Needed 2,000 times a year: the window through which a robot's depth camera looks forward, and which also carries that camera. It closes an opening of 170 x 22 mm with 5 mm corners in a curved bezel whose back face has a radius of 191.6 mm about the robot's upright axis, with room for 184 x 32 mm behind it, and its face must lie inside the robot's skin of 195 mm radius. The 60 g camera is 86 mm wide, has two screw ears 100 mm apart that seat on a plane 172 mm ahead of the axis, and reaches forward to 183 mm; splashes, cleaning cloths and knocks from trolleys are to be expected.

Polycarbonate is clear and survives knocks that would crack acrylic. But it scratches more easily, and if its face were bare, gritty cleaning cloths would soon haze the camera's view. So the front gets a scratch-resistant hard coat, 5 to 10 micrometres thick, sprayed on and cured with ultraviolet light before the window is fitted. A frame masks the flange meanwhile, so that tape sticks to bare polycarbonate there. Moulding gives curve, step and screw bosses in one piece.

Front and back are concentric, at 193 and 190 mm radius, so the pane is 3 mm thick all over and bends the camera's view very little. It stands in the opening with 0.2 mm free all round. Behind it a flange, 3.5 mm wider than the opening on every side and 1.6 mm thick, lies against the bezel's back. There it can be taped, which also keeps splashes out.

Two bosses, 50 mm either side of the middle, reach back to the camera's seating plane and take 2.9 mm thread-forming screws. Camera and window then stay in line whatever the bezel does. The camera's front corners clear the pane by about 2 mm.

The model, in FreeCAD:

```python
"""Wide window."""

import math
import FreeCAD as App
import Part
from FreeCAD import Vector

DRUM = 195  # radius
WIDE_WINDOW = (170, 22)
BEZEL_Z = 216
AFT = Vector(0, 1, 0)
SIDES = (1, -1)


def skin(inset, low=20, high=340):
    """The drum's round body, so far under its skin."""
    return Part.makeCylinder(DRUM - inset, high - low, Vector(0, 0, low))


def ahead(width, height, radius, grow=0, near=90, far=205):
    """A prism toward the front with rounded corners, moved outward by grow."""
    w, h = width + 2 * grow, height + 2 * grow
    box = Part.makeBox(w, far - near, h, Vector(-w / 2, -far, BEZEL_Z - h / 2))
    corners = [e for e in box.Edges if e.BoundBox.YLength > (far - near) / 2]
    return box.makeFillet(radius + grow, corners)


def rod(place, d, z0, z1, lean=0):
    """A round feature pointing aft from place, d across at z0; it narrows toward z1 by lean degrees a side."""
    end = d - 2 * abs(z1 - z0) * math.tan(math.radians(lean))
    way = AFT if z1 > z0 else -AFT
    return Part.makeCone(d / 2, end / 2, abs(z1 - z0), place + AFT * z0, way)


CAMERA_Y = -172
CAMERA_SCREW_X = 50

mouth = (*WIDE_WINDOW, 5)
window = ahead(*mouth, -0.2).common(skin(2))  # its front is hard-coated after moulding
window = window.fuse(ahead(*mouth, 3.5).common(skin(3.4)))
window = window.cut(skin(5)).removeSplitter()

# bosses for 2.9 thread-forming screws
places = [Vector(s * CAMERA_SCREW_X, CAMERA_Y - 8.5, BEZEL_Z) for s in SIDES]
window = window.fuse([rod(p, 6.4, -4.3, 8.5, 1) for p in places]).removeSplitter()
window = window.cut([rod(p, 2.4, 8.5, 0, 0.52) for p in places])

result = window.removeSplitter()
Part.show(result)
```
